A server power supply stands on the server's floor and is screwed down along one side. This part joins its cage to that floor.

Datum: x from the cage's panel end, z from its underside, y outward from the cage's side face.

- The side face is a flat skirt, x 14.5 to 341 and 10 mm high.
- The cage has M2.5 threads behind clearance holes in the skirt at x = 24, 132, 224, 316 and 331, z = 6.3.
- M3 screws come up through the server's floor at x = 31.5, 121, 230 and 322, y = 5.4. They need threads here, as nobody can reach a nut.
- Free room: y up to 11, z up to 12.
- Load: 90 N along x when a unit is pushed in or pulled out.
- Dry indoor air; 2,000 a year.

Two rows of screws at right angles call for an angle. I bend it from 1.0 mm DC01 steel, turret-punched and nickel-plated, as long as the skirt and as high, 10 mm. The foot reaches out 8.8 mm, which leaves 3.4 mm beyond the M3 centres.

Shared by four screws, 90 N is 22.5 N each, so strength isn't the problem; thread length is. A flat 1.0 mm sheet holds two turns of M3. Collars drawn up another 1 mm make it four.

The collars stand close to the bend, which would pull them oval. A relief 6 mm wide through the bend beside each one keeps it round. The upright leg has five 2.9 mm clearance holes for the M2.5 screws. Free corners are rounded to 2 mm.

The part in FreeCAD (millimetres):

```python
"""Rail. Outward is -y here: the foot reaches from the cage's side face, y = 0, to y = -8.8."""

import FreeCAD as App
import Part
from FreeCAD import Vector

RAIL_X, RAIL_H, RAIL_W, RAIL_T = (14.5, 341), 10, 8.8, 1
RAIL_SCREW_X, RAIL_SCREW_Z = (24, 132, 224, 316, 331), 6.3
RAIL_COLLAR_X, RAIL_COLLAR_Y = (31.5, 121, 230, 322), 5.4
THREADS = {2.5: (0.45, 2.9, 0.9), 3: (0.5, 3.4, 1)}  # pitch, clearance hole, collar height

BASE_SCREWS = [(x, RAIL_SCREW_Z) for x in RAIL_SCREW_X]
RAIL_COLLARS = [(x, -RAIL_COLLAR_Y) for x in RAIL_COLLAR_X]


def edge_at(shape, x, y, z):
    """The edge whose middle is nearest to the point."""
    point = Vector(x, y, z)
    return min(shape.Edges, key=lambda e: e.CenterOfMass.distanceToPoint(point))


profile = [
    (0, RAIL_H),
    (0, 0),
    (-RAIL_W, 0),
    (-RAIL_W, RAIL_T),
    (-RAIL_T, RAIL_T),
    (-RAIL_T, RAIL_H),
]
outline = Part.makePolygon([Vector(RAIL_X[0], y, z) for y, z in profile + profile[:1]])
rail = Part.Face(outline).extrude(Vector(RAIL_X[1] - RAIL_X[0], 0, 0))

# the bend, outside and inside
middle = sum(RAIL_X) / 2
rail = rail.makeFillet(0.8 + RAIL_T, [edge_at(rail, middle, 0, 0)])
rail = rail.makeFillet(0.8, [edge_at(rail, middle, -RAIL_T, RAIL_T)])

rail = rail.makeFillet(2, [edge_at(rail, x, -RAIL_W, RAIL_T / 2) for x in RAIL_X])
rail = rail.makeFillet(2, [edge_at(rail, x, -RAIL_T / 2, RAIL_H) for x in RAIL_X])

# reliefs keep the collars round in bending
reliefs = [Part.makeBox(6, 2, 2, Vector(x - 3, -2, 0)) for x in RAIL_COLLAR_X]
rail = rail.cut(reliefs)

screw_holes = [
    Part.makeCylinder(THREADS[2.5][1] / 2, 6, Vector(x, -3, z), Vector(0, 1, 0))
    for x, z in BASE_SCREWS
]
rail = rail.cut(screw_holes)

# Tapped collars drawn out of the sheet.
collars = [
    Part.makeCylinder((3 + RAIL_T) / 2, THREADS[3][2], Vector(x, y, RAIL_T))
    for x, y in RAIL_COLLARS
]
collar_holes = [
    Part.makeCylinder(3 / 2, 3, Vector(x, y, RAIL_T - 1.5))
    for x, y in RAIL_COLLARS
]
rail = rail.multiFuse(collars).cut(collar_holes)

result = rail.removeSplitter()
Part.show(result)
```
